We need the inner side plate of a log grapple's frame, two per grapple, 300 a year. Datum: midway between the jaw pivots, x along the frame, z up.

- At x = ±450, z = 0 it holds sleeves of 80 mm outside diameter for the jaw pins. Each pulls with up to 82 kN along x.
- Stop blocks are welded to its outer face, from x = ±316 to ±386 and z = 75 to 95. Each puts up to 63 kN into it.
- Sloping end plates lie on its top edge. Their undersides fall outward at 36° through x = ±323, z = 135.
- A rail 260 mm long is welded to its inner face, z = -105 to -89. The guard plate under it has bolt heads down to z = -121.5, and logs press up from below.
- Gussets 6 mm thick are welded upright to its outer face at x = ±170, from z = -110 to above its top edge.

Welders must reach the space behind it with a torch. It works outdoors in mud.

This is a flat plate in a weldment, so I laser-cut it from 8 mm S355.

The lower edge runs at z = -132, so a log meets it 10 mm before it meets the bolt heads. Each nose is a 72 mm radius round its pin, which leaves 32 mm of plate about the sleeve. From there the edge rises straight to a shoulder at x = 323, z = 120, and so passes just above the stop block. Short 36° ramps on the top edge locate the end plates.

A 310 × 95 mm window with 30 mm corners saves weight and lets the torch in. It ends at z = -82.5, which leaves 6.5 mm above the rail for a weld. The strips above and below it hold 980 + 396 mm², so 82 kN gives 60 MPa direct. The pins pull 22 mm below the strips' common centre, and that bending brings the lower edge to about 85 MPa, a quarter of the steel's 355 MPa. The sleeve holes are 80.3 mm, for a free fit before welding.

CAD program (FreeCAD, mm):

```python
"""Inner cheek, drawn lying flat: y here is the brief's z, and the thickness is centred on z = 0."""

from math import asin, atan2, cos, hypot, pi, radians, sin, tan
import FreeCAD as App
import Part
from FreeCAD import Vector

PIVOT_X, FRAME_H = 450, 300         # the jaw pivots: from the middle, and below the rotator face
INNER_T = 8
FIT_UP = 0.3                                    # play of a tube or plate that is welded into another
CHEEK_TOP, CHEEK_STEP, CHEEK_NOSE_R = 135, 15, 72   # from the pivots
CHEEK_BOTTOM, CHEEK_FLAT_X = -132, 158
CHEEK_LOBE_R = 90
INNER_WINDOW = (310, 95)                        # lightens the inner cheek and lets a torch in
INNER_WINDOW_Z, INNER_WINDOW_R = -35, 30
RING_D = 80
HOOD_T, HOOD_BEND_R, HOOD_SLOPE = 10, 20, 45
HOOD_END_SLOPE = 36
HOOD_TOP_X = 108
HOOD_H = FRAME_H - CHEEK_TOP
HOOD_SETBACK = (HOOD_BEND_R + HOOD_T) * tan(radians(HOOD_SLOPE / 2))
HOOD_KNEE_DROP = HOOD_SETBACK * sin(radians(HOOD_SLOPE))
HOOD_SIDE_DROP = HOOD_H - HOOD_T * cos(radians(HOOD_SLOPE)) - HOOD_KNEE_DROP
HOOD_FOOT_X = HOOD_TOP_X + HOOD_SIDE_DROP / tan(radians(HOOD_END_SLOPE))
END_L = (HOOD_H - HOOD_KNEE_DROP) / sin(radians(HOOD_END_SLOPE))
END_FOOT_X = HOOD_TOP_X + END_L * cos(radians(HOOD_END_SLOPE))


def outline(corners):
    """A face inside lines that run counter-clockwise round circles (x, y, r): r > 0 is a round, r < 0 a hollow, 0 a corner."""
    lines = []
    for (x0, y0, r0), (x1, y1, r1) in zip(corners, corners[1:] + corners[:1]):
        way = atan2(y1 - y0, x1 - x0) - asin((r1 - r0) / hypot(x1 - x0, y1 - y0))
        start = Vector(x0 + r0 * sin(way), y0 - r0 * cos(way), 0)
        end = Vector(x1 + r1 * sin(way), y1 - r1 * cos(way), 0)
        lines.append((start, end, way))
    edges = []
    for (start, end, way), following, (x, y, r) in zip(lines, lines[1:] + lines[:1], corners[1:] + corners[:1]):
        edges.append(Part.LineSegment(start, end).toShape())
        if r:
            turn = (following[2] - way) % (2 * pi)
            if r < 0:
                turn -= 2 * pi
            middle = way + turn / 2
            edges.append(Part.Arc(end, Vector(x + r * sin(middle), y - r * cos(middle), 0), following[0]).toShape())
    return Part.Face(Part.Wire(edges))


def cheek_outline(underside):
    """Two ramps rise from the top edge, and the sloping end plates lie on them."""
    ramp_x = HOOD_FOOT_X + FIT_UP
    ramp_top = CHEEK_TOP + (END_FOOT_X - ramp_x) * tan(radians(HOOD_END_SLOPE))
    half = [*underside, (PIVOT_X, 0, CHEEK_NOSE_R), (END_FOOT_X, CHEEK_TOP - CHEEK_STEP, 0), (END_FOOT_X, CHEEK_TOP, 0), (ramp_x, ramp_top, 0), (ramp_x, CHEEK_TOP, 0)]
    return outline(half + [(-x, y, r) for x, y, r in reversed(half)])


cheek = cheek_outline([(CHEEK_FLAT_X, CHEEK_BOTTOM + CHEEK_LOBE_R, CHEEK_LOBE_R)]).extrude(Vector(0, 0, INNER_T))
cheek.translate(Vector(0, 0, -INNER_T / 2))

window_x = INNER_WINDOW[0] / 2 - INNER_WINDOW_R
window_y = INNER_WINDOW[1] / 2 - INNER_WINDOW_R
window = outline([(x, INNER_WINDOW_Z + y, INNER_WINDOW_R) for x, y in (
    (-window_x, -window_y), (window_x, -window_y), (window_x, window_y), (-window_x, window_y))])
window = window.extrude(Vector(0, 0, 2 * INNER_T))
window.translate(Vector(0, 0, -INNER_T))
cheek = cheek.cut(window)

for x in (PIVOT_X, -PIVOT_X):
    cheek = cheek.cut(Part.makeCylinder((RING_D + FIT_UP) / 2, 2 * INNER_T, Vector(x, 0, -INNER_T)))

result = cheek
Part.show(result)
```
